Behind a ducted boat propeller, the flow needs a fairing that closes in smoothly from the hub. It stands still while the hub turns. Measure z ahead along the axis, from the thruster's datum.

- The hub ends at z = -30.5, with a diameter of 42 mm. Two screw heads stand 1.7 mm behind it.
- Rinse water leaves through four holes in the hub's end and must get away.
- The duct has three recesses at 30, 150 and 270°, each 6.9 mm wide, from z = -42 to -34 and out to radius 41.5. They are open to the rear.
- One 2.9 x 9.5 mm tapping screw enters each recess radially at z = -38, with its head seated at radius 44.
- Water leaves the propeller at up to 4.2 m/s, about 13 N on the hub's area.
- Sea water with sand. 80 pieces a year.

I make cone and vanes in one piece of PA12, printed in powder, since a hollow cone on three thin vanes would otherwise be an assembly.

The cone starts at z = -33 with the hub's 42 mm diameter and runs to a blunt tip at z = -66. The 2.5 mm gap to the hub clears the screw heads and lets rinse water out. The inside is hollow and open toward the hub, with a wall of 2.5 mm at the rim and 4 mm at the tip.

Each vane is 8 mm long in the flow and 2.5 mm thick, so it blocks little of the duct. A third of the 13 N, on the 11.5 mm from the cone's rim to the foot, gives about 2 MPa in the thin part, well within nylon's strength.

From radius 32.5 outward the vane thickens to a 6.5 mm foot. That gives the screw enough material round its 2.3 mm pilot hole, which is 7.7 mm deep and stops inside the foot.

The part in OpenSCAD (millimetres):

```openscad
// Tail cone.

$fn = 96;

NOZZLE_BACK = -42;
HUB_R = 21;
TAIL_FRONT = -33;
TAIL_BACK = -66;
VANES = 3;
VANE_T = 2.5;
VANE_L = 8;
VANE_R = 41.4;
VANE_FOOT_IN = 32.5;
VANE_FOOT_W = 6.5;
PILOT = 2.3;
VANE_Z = NOZZLE_BACK + VANE_L / 2;
WALL = 2.5;
TIP_R = 1.5;
TIP_WALL = 4;
eps = 0.01;

// A cone of the thruster's pod, from its full radius at z = base to its blunt tip.
// over carries it straight on past its base.
module ogive(base, tip, radius, over = 0) {
    d = radius - TIP_R;
    h = base - tip;
    arc_r = (d * d + h * h) / (2 * d);
    sweep = asin(h / arc_r);
    steps = 48;
    rotate_extrude()
        polygon([
            [0, tip],
            [0, base + over],
            if (over > 0) [radius, base + over],
            for (i = [0 : steps])
                let (a = sweep * i / steps)
                [radius - arc_r + arc_r * cos(a), base - arc_r * sin(a)]
        ]);
}

// Stands its children on the plane square to x at radius r.
module radial(r, z) {
    translate([r, 0, z]) rotate([0, 90, 0]) children();
}

module rounded_rectangle(l, w, r) {
    offset(r = r) square([l - 2 * r, w - 2 * r], center = true);
}

module vane() {
    difference() {
        union() {
            radial(0, VANE_Z)
                linear_extrude(VANE_FOOT_IN + eps)
                    rounded_rectangle(VANE_L, VANE_T, 1);
            radial(VANE_FOOT_IN, VANE_Z)
                linear_extrude(VANE_R - VANE_FOOT_IN)
                    rounded_rectangle(VANE_L, VANE_FOOT_W, 2);
        }
        radial(VANE_R - 7.7, VANE_Z)
            cylinder(d = PILOT, h = 7.7 + eps);
    }
}

difference() {
    union() {
        ogive(TAIL_FRONT, TAIL_BACK, HUB_R);
        for (i = [0 : VANES - 1])
            rotate([0, 0, 30 + i * 360 / VANES]) vane();
    }
    ogive(TAIL_FRONT, TAIL_BACK + TIP_WALL, HUB_R - WALL, over = eps);
}
```
